The outer half of a robot's right forearm cover closes over the elbow servo and must come off for repairs. Coordinates: s from the elbow axis toward the hand, w outward across the arm.

The inner cover half ends at w = 46. There its outline is 34 mm in radius round the elbow, 80 mm wide at s = 45, and tapers a little to the hand at s = 290. A load-bearing plate has its outer face at w = 46.5, with 3.4 mm holes on the centreline at s = 82, 160 and 236. Screws arrive through it from the inner side and reach w = 53.5.

At the elbow a bearing plate, 31 mm in radius and running on 62 mm wide to s = 67, reaches w = 64.2. The bearing's 45 mm flange stands on it up to w = 65.95. An upper-arm link sweeps past at w = 68, and the rim of the upper arm's own lid, which covers that link, at w = 67.5. The bearing plate's spacers are faced to suit each servo, so plate, flange, link and rim may all lie up to 0.4 mm higher or lower. Visitors touch this face. No arm load; five a year.

The face must fit between the bearing plate at 64.2 and the upper arm's moving rim at 67.5. A 2 mm wall from w = 64.5 to 66.5 leaves 0.3 mm inside and 1 mm outside, where 0.6 mm remains at worst. Inside, 0.3 mm is too little: a plate that its spacers set 0.4 mm high stands at 64.6, and would foul the wall by 0.1 mm. So the inside is recessed to w = 64.9 over the plate's whole outline and 0.5 mm beyond, which leaves a 1.6 mm wall there and 0.3 mm of air at worst. The bearing's flange stands higher than the wall's inside, so it comes through a 46 mm hole with 0.5 mm to spare all round. The link lies over that hole.

The outline follows the inner half so that the seam is flush, and the outer edges are rounded by 3 mm for hands. Sintered PA12 gives this shape without a tool, and paint gives a surface that wipes clean.

No screw shows on this side. Three 8 mm bosses reach down to the load-bearing plate and take thread-forming 2.9 mm screws from within, each reaching 7 mm into the nylon. The link holds the lid captive, so for repairs the upper arm's lid comes off first, then the link, and then those three screws.

The part in FreeCAD (millimetres):

```python
"""Right forearm lid."""

import math
import FreeCAD as App
import Part
from FreeCAD import Vector

UP = Vector(0, 0, 1)
FAR = 700  # larger than any piece that it trims


def polar(radius, angle, x=0, y=0):
    return Vector(x + radius * math.cos(math.radians(angle)), y + radius * math.sin(math.radians(angle)), 0)


PILOT = {2.2: 1.7, 2.9: 2.3}  # holes for thread-forming screws in nylon
BOSS_D = 8
LARGE_SERVO = dict(length=65, width=30, above=12, below=36, axis=16, ears=84, pitch=(75, 18), screw=4, horn=20)
FOREARM = 335
ARM_WALL = 2
ARM_EDGE = 3
OUTER_LINK_W = 68
FORE_SPLIT, FORE_OUTER = 46, 66.5  # w of the lid's faces
ROOT_R, FORE_STEP, FORE_HALF, WRIST_S, HAND_R = 34, 45, 40, 290, 35
FORE_FIXES = [(s, 0) for s in (82, 160, 236)]
OUTER_BEARING = (30, 33.8, 42, 7, 45, 1.75)
ELBOW_PLATE_R, ELBOW_PLATE_END, ELBOW_POST_D = 31, 67, 10  # the bearing plate; its corners are as round as its posts
ELBOW_SPACER_FIT, LID_RECESS_PLAY = 0.4, 0.5  # the plate may lie so much higher or lower; its recess reaches so far beyond it
CUP_FLOOR = 1.5
ELBOW_SERVO_W = OUTER_LINK_W - CUP_FLOOR - LARGE_SERVO["horn"]
KNUCKLE = FOREARM - HAND_R


def rod(diameter, z0, z1, place=(0, 0)):
    """A cylinder from z0 up to z1."""
    return Part.makeCylinder(diameter / 2, z1 - z0, Vector(place[0], place[1], z0))


def line(a, b):
    return Part.LineSegment(a, b).toShape()


def arc(a, b, c):
    return Part.Arc(a, b, c).toShape()


def flip(p):
    return Vector(p.x, -p.y, p.z)


def prism(edges, z0, z1):
    face = Part.Face(Part.Wire(edges))
    face.translate(UP * z0)
    return face.extrude(UP * (z1 - z0))


def tangent(point, radius, way):
    """Where a line from point touches the circle about the origin; way picks one of the two."""
    s, t = point
    return polar(radius, math.degrees(math.atan2(t, s) + way * math.acos(radius / math.hypot(s, t))))


def screw_bosses(shape, w0, w1, places):
    """Bosses for thread-forming screws, from their free end at w0 to the wall at w1."""
    shape = shape.multiFuse([rod(BOSS_D, w0, w1 + 0.5, p) for p in places]).removeSplitter()
    for p in places:
        shape = shape.cut(rod(PILOT[2.9], w0, w1, p))
    return shape


def elbow_plate_outline(grow=0):
    radius, end = ELBOW_PLATE_R + grow, ELBOW_PLATE_END + grow
    r = ELBOW_POST_D / 2
    a = Vector(0, radius, 0)
    b = Vector(end - r, radius, 0)
    c = polar(r, 45, end - r, radius - r)
    d = Vector(end, radius - r, 0)
    return [
        arc(flip(a), Vector(-radius, 0, 0), a),
        line(a, b),
        arc(b, c, d),
        line(d, flip(d)),
        arc(flip(d), flip(c), flip(b)),
        line(flip(b), flip(a)),
    ]


def forearm_outline(inset):
    """The forearm from the side, up to the knuckle."""
    corner_r = 20
    corner = Vector(FORE_STEP, FORE_HALF, 0)
    # outward normals of the edges before and after the corner
    n1 = tangent((FORE_STEP, FORE_HALF), ROOT_R, 1).normalize()
    n2 = Vector(FORE_HALF - HAND_R, KNUCKLE - FORE_STEP, 0).normalize()
    centre = corner - (n1 + n2) * (corner_r / (1 + n1.dot(n2)))
    r = corner_r - inset

    root = n1 * (ROOT_R - inset)
    a = centre + n1 * r
    b = centre + (n1 + n2).normalize() * r
    c = centre + n2 * r
    end = Vector(KNUCKLE, HAND_R, 0) - n2 * inset
    return [
        arc(flip(root), Vector(inset - ROOT_R, 0, 0), root),
        line(root, a),
        arc(a, b, c),
        line(c, end),
        line(end, flip(end)),
        line(flip(end), flip(c)),
        arc(flip(c), flip(b), flip(a)),
        line(flip(a), flip(root)),
    ]


def forearm_skin():
    skin = prism(forearm_outline(0), FORE_SPLIT, FORE_OUTER)
    rim = [e for e in skin.Edges
           if e.CenterOfMass.z > FORE_OUTER - 0.01 and e.CenterOfMass.x < KNUCKLE - 1]
    skin = skin.makeFillet(ARM_EDGE, rim)
    return skin.cut(prism(forearm_outline(ARM_WALL), FORE_SPLIT - 1, FORE_OUTER - ARM_WALL))


def make_forearm_lid():
    lid = forearm_skin()
    lid = lid.cut(Part.makeBox(FAR, 2 * FAR, 2 * FAR, Vector(WRIST_S, -FAR, -FAR)))
    lid = screw_bosses(lid, ELBOW_SERVO_W, FORE_OUTER - ARM_WALL, FORE_FIXES)
    w = FORE_OUTER - 2 * ARM_WALL
    lid = lid.cut(prism(elbow_plate_outline(LID_RECESS_PLAY), w, w + ARM_WALL + ELBOW_SPACER_FIT))  # room for a plate that lies high
    lid = lid.cut(rod(OUTER_BEARING[4] + 1, FORE_SPLIT - 1, FORE_OUTER + 1))
    return lid.removeSplitter()


result = make_forearm_lid()
Part.show(result)
```
